Background: a drone's fin is a flat sandwich, and its outboard face carries the rudder's servo and hinges. This part is that face.

Heights are from the fin's foot, distances forward from its trailing edge:

- It covers a 4 mm core: 219 mm high, 145 mm long at the foot, 67.5 mm at the top, trailing edge upright.
- The servo's frame is glued on between 57 and 112 mm high, 33 to 79 mm forward.
- Hinge leaves are glued on at 21, 111 and 160 mm high.
- The servo lead climbs inside the core in a channel 32 to 40 mm forward. It must come out below the frame with its plug, 7.9 × 2.7 mm.
- Loads: 8 N from the side; the stalled servo pulls its rod with up to 50 N.
- Six a year, left and right.

In a sandwich the skins carry the bending and the core keeps them apart, so a thin sheet is enough. I use 0.5 mm phenolic laminate, laser-cut to the core's outline.

The servo frame spreads its 50 N over a glued area of up to 55 × 46 mm. The skin therefore needs no screw holes there, and none at the hinges.

Its one opening is an upright slot, 11 × 5 mm, centred 40 mm high and 36 mm forward. That is the middle of the cable channel, and the slot's top is 11.5 mm below the servo frame. The slot passes the 7.9 × 2.7 mm plug.

The sheet is flat and has no face of its own, so the same part turned over serves the other fin.

CAD program (build123d, mm):

```python
"""Fin outer skin."""

import math
from build123d import *

SKIN = 0.5
LEAD_SLOT = (11, 5)  # passes a three-pin servo plug, 7.9 x 2.7
FIN_ROOT_UP = 14
FIN_H = 219
FIN_ROOT_CHORD = 145
FIN_SWEEP = 19.5
FIN_TIP_CHORD = FIN_ROOT_CHORD - FIN_H * math.tan(math.radians(FIN_SWEEP))
RUDDER_ROD_UP = 86
HINGE_GAP = 4
LEAD_EXIT = (32, 38)
CUT = Mode.SUBTRACT
FIN_LEAD = (LEAD_EXIT[1] - HINGE_GAP / 2, RUDDER_ROD_UP - LEAD_EXIT[0] - FIN_ROOT_UP)
FIN_OUTLINE = [(0, 0), (FIN_ROOT_CHORD, 0), (FIN_TIP_CHORD, FIN_H), (0, FIN_H)]
lead_height = FIN_LEAD[1]

with BuildPart() as part:
    with BuildSketch():
        Polygon(*FIN_OUTLINE, align=None)
        with Locations((FIN_LEAD[0], lead_height)):
            SlotOverall(*LEAD_SLOT, rotation=90, mode=CUT)
    extrude(amount=SKIN)

result = part.part
```
